Customers bolt their tools to this piece, at the very end of a robot arm. The tool side is ISO 9409-1-80-6-M8: Ø100 h8 outside, Ø50 H7 inside, six M8 on Ø80 and a Ø8 dowel hole on the same circle.

Behind it is a reducer's output, Ø82 across. From its face rises a stub, Ø40 and 4 mm high. It has five M8 threads, 15 deep, 34 mm from the axis at 30, 150, 210, 270 and 330°, and a Ø6 dowel at 90°, 29 mm out. The joint must carry 410 N·m of twist by friction and 620 N·m of bending. Tools are changed often, in fibre dust and drips. Quantity: 1,500 a year.

Both faces are given, so the work lies in fitting two sets of screws into one disc. I set the tool's threads at 0, 60, 120° and so on, which puts each midway between the reducer's screws. Their centres are then 20 mm apart. The tool's dowel hole goes to 90°, where the reducer has no screw.

The reducer's screws are sunk 9 mm, below the tool's face. With 8 mm of metal under their heads the disc is 17 thick, and the tool's threads run right through it. Five M8 of class 12.9 hold 5 × 28 kN × 0.15 × 0.034 m = 710 N·m by friction, against 410.

The bore has three steps: Ø40 for the stub, Ø30, and Ø50 for the tool, 6 deep. I turn it from C45, since steel threads and fits last through many tool changes, and nickel-plate it against rust, because paint would spoil the fits.

The part in FreeCAD (millimetres):

```python
"""Tool flange. z runs toward the tool from the centre of the robot's wrist: the reducer's face is at 158, the tool's at 175."""

import math
import FreeCAD as App
import Part
from FreeCAD import Vector

LEAD_IN = 0.5


def polar(r, angle):
    return r * math.cos(math.radians(angle)), r * math.sin(math.radians(angle))


def circle_of(count, d, start=0):
    return [polar(d / 2, start + 360 * k / count) for k in range(count)]


START = 158
WRIST = 175
FLANGE_BOLTS = [polar(34, a) for a in (150, 210, 270, 330, 30)]
FLANGE_DOWEL = [(0, 29)]
TOOL_BOLTS, TOOL_DOWEL = (6, 80, 0), [(0, 40)]  # ISO 9409-1-80-6-M8


def discs(d, top, floor, at):
    return [Part.makeCylinder(d / 2, top - floor, Vector(x, y, floor)) for x, y in at]


# (radius, z) of the half section, with a lead-in on each edge that stands out
half_section = [
    # outside
    (50 - LEAD_IN, START),
    (50, START + LEAD_IN),
    (50, WRIST - LEAD_IN),
    (50 - LEAD_IN, WRIST),
    # bore, from the tool's face down
    (25 + LEAD_IN, WRIST),
    (25, WRIST - LEAD_IN),
    (25, WRIST - 6),
    (15 + LEAD_IN, WRIST - 6),
    (15, WRIST - 6 - LEAD_IN),
    (15, 163 + LEAD_IN),
    (15 + LEAD_IN, 163),
    (20, 163),
    (20, START + LEAD_IN),
    (20 + LEAD_IN, START),
]
points = [Vector(r, 0, z) for r, z in half_section]
profile = Part.Face(Part.makePolygon(points + points[:1]))
part = profile.revolve(Vector(0, 0, 0), Vector(0, 0, 1), 360)

for holes in (
    discs(14, WRIST, 166, FLANGE_BOLTS),  # seats of the bolt heads
    discs(9, 166, 157.5, FLANGE_BOLTS),
    discs(8, WRIST, WRIST - 10, TOOL_DOWEL),
    discs(8, WRIST, 155, circle_of(*TOOL_BOLTS)),  # tapped M8
    discs(6.03, 164, START, FLANGE_DOWEL),
):
    part = part.cut(holes)

result = part
Part.show(result)
```
